An air valve of 0.1 kg has to ride on a robot's leg, close to a joint whose shaft flange turns under it. With heights from the link's middle plane and x from the joint's axis along the link, the mounting flank lies at 14 mm and has M4 threads at x = 49, y = ±8, while the flange's screw heads sweep out to 19 mm radius at 20.7 mm height, a central screw head of 8.5 mm diameter reaches 24 mm, and a pulley's rim with its clips turns out to 42 mm radius below 18.7 mm. The valve's centre belongs at x = 22, held by two M3 x 25 screws at y = ±10 through its 18 mm high body; twelve are needed a year.

A bracket that stayed outside the pulley would leave the valve hanging free, so this one stands on the flank and reaches back over the turning parts. Its underside is at 21 mm, which clears the flange's screw heads by only 0.3 mm, so those must be fully home. The central head is too tall to pass under, and the arm ends at x = 12, nearly 8 mm short of it.

The arm is 7 mm thick, the length of thread that the valve's screws have left. That puts the valve's seat at 28 mm, above the central head. The foot begins at x = 43, just outside the clips. The load is tiny, so I mill it from acetal, which is light and holds M3 threads well enough here. Two countersunk M4 screws hold the foot.

The model, in CadQuery:

```python
"""Valve plate."""

import cadquery as cq

CLEAR = {2: 2.4, 3: 3.4, 4: 4.5, 5: 5.5, 6: 6.6}
SINK = {3: 6.8, 4: 9.1}  # countersinks for ISO 10642
BLOCK = (42, 78, 28, 30)  # the thigh hub's block: from, to, width, height
SIDE_HOLES = [(49, z) for z in (-8, 8)]
SIDE_FOOT, SIDE_W, SIDE_T, SIDE_UNDER = (43, 56), 32, 7, 21
VALVE_PLATE_END = 12
VALVE_AT = 22
VALVE_HOLES = (-10, 10)

VALVE_SCREWS = [(VALVE_AT, y) for y in VALVE_HOLES]


def side_plate(start, end, foot, seat, under, width, round_end):
    """Stands on a foot and reaches over a joint; z is the distance from the link's middle."""
    plate = (
        cq.Workplane("XY", origin=((start + end) / 2, 0, under))
        .rect(end - start, width)
        .extrude(SIDE_T)
        .edges("|Z")
        .edges("<X")
        .fillet(round_end)
    )
    block = (
        cq.Workplane("XY", origin=((foot + end) / 2, 0, seat))
        .rect(end - foot, width)
        .extrude(under - seat)
    )
    return plate.union(block)


result = (
    side_plate(VALVE_PLATE_END, SIDE_FOOT[1], SIDE_FOOT[0], BLOCK[2] / 2, SIDE_UNDER, SIDE_W, 4)
    .faces(">Z")
    .workplane(origin=(0, 0, 0))
    .pushPoints(SIDE_HOLES)
    .cskHole(CLEAR[4], SINK[4], 90)
    .faces(">Z")
    .workplane(origin=(0, 0, 0))
    .pushPoints(VALVE_SCREWS)
    .hole(3)
)
```
